- Spaces an oud's 11 strings and ends their sounding length, just before they turn down to the tuning pegs.
- Datum: the middle of the front lower edge.
- It stands on a flat wooden seat, 34 mm wide and 5 mm long. The fingerboard, 38 mm wide, butts against its front, with its surface 2 mm above the seat.
- Strings across: a single one of 1.0 mm at -15.5; then pairs, 2.2 mm apart, centred on -9.3, -3.1, 3.1, 9.3 and 15.5, each string 0.6 to 0.85 mm thick.
- They should clear the fingerboard by 0.5 to 1 mm here.
- Behind the nut they turn down by about 68 degrees. Together they pull 490 N.
- They slide through it at each tuning.
- The shop's smallest cutter is 1 mm.
- 300 needed yearly.

The strings press down and toward the fingerboard with 2 x 490 x sin 34°, about 548 N. On 34 x 5 mm of seat that is no more than 3.2 MPa, so a solid bar will do. I mill it from acrylic, which polishes well and lets the strings slide.

The bar is 38 mm wide to match the fingerboard, 5 mm long and 4 mm high. The grooves start 2.7 mm above the seat, which puts the strings 0.7 mm over the fingerboard. From the front edge each floor falls at 8 degrees, so the string leaves at that edge and its length is definite. It then rounds off on a 2 mm radius, to spare the string where it turns down. The bar's rear top edge is rounded too.

The single bass gets a 1.5 mm groove and the rest get 1 mm, the smallest cut we can make. That leaves 1.2 mm of wall between the strings of a pair.

CAD program (CadQuery, mm):

```python
"""Nut."""

import math

import cadquery as cq

NUT_W = 38
NUT_L, NUT_H, NUT_R = 5, 4, 3
GROOVE_H, GROOVE_FALL, GROOVE_RUN, GROOVE_R, GROOVE_TURN = 2.7, 8, 3.5, 2, 60
STRINGS = [(-2.5, 0), *[(course - 1.5, side) for course in range(5) for side in (-0.5, 0.5)]]
NUT_PITCH = 6.2
NUT_PAIR = 2.2
NUT_X = [NUT_PITCH * course + NUT_PAIR * side for course, side in STRINGS]
GAUGES = [1, 0.85, 0.85, 0.75, 0.75, 0.65, 0.65, 0.7, 0.7, 0.6, 0.6]
GROOVES = [1.5 if gauge > 0.9 else 1 for gauge in GAUGES]


def groove(x, above):
    """A line above a groove's floor. It falls from the nut's front edge, where the string must leave, and rounds off toward the pegs."""
    fall = math.radians(GROOVE_FALL)
    chord = 2 * (GROOVE_R + above) * math.sin(math.radians(GROOVE_TURN / 2))
    chord_angle = math.radians(-GROOVE_FALL - GROOVE_TURN / 2)
    return (
        cq.Workplane("YZ", origin=(x, 0, 0))
        .moveTo(
            above * math.sin(fall) - math.cos(fall),
            GROOVE_H + above * math.cos(fall) + math.sin(fall),
        )
        .polarLine(GROOVE_RUN + 1, -GROOVE_FALL)
        .tangentArcPoint((chord * math.cos(chord_angle), chord * math.sin(chord_angle)), relative=True)
        .wire()
    )


nut = (
    cq.Workplane("XY")
    .box(NUT_W, NUT_L, NUT_H, centered=(True, False, False))
    .edges(">Y and >Z")
    .fillet(NUT_R)
)
for x, wide in zip(NUT_X, GROOVES):
    path = groove(x, NUT_H / 2)
    start = cq.Plane(origin=path.val().startPoint(), xDir=(1, 0, 0), normal=path.val().tangentAt(0))
    nut = nut.cut(cq.Workplane(start).slot2D(NUT_H, wide, 90).sweep(path))

result = nut
```
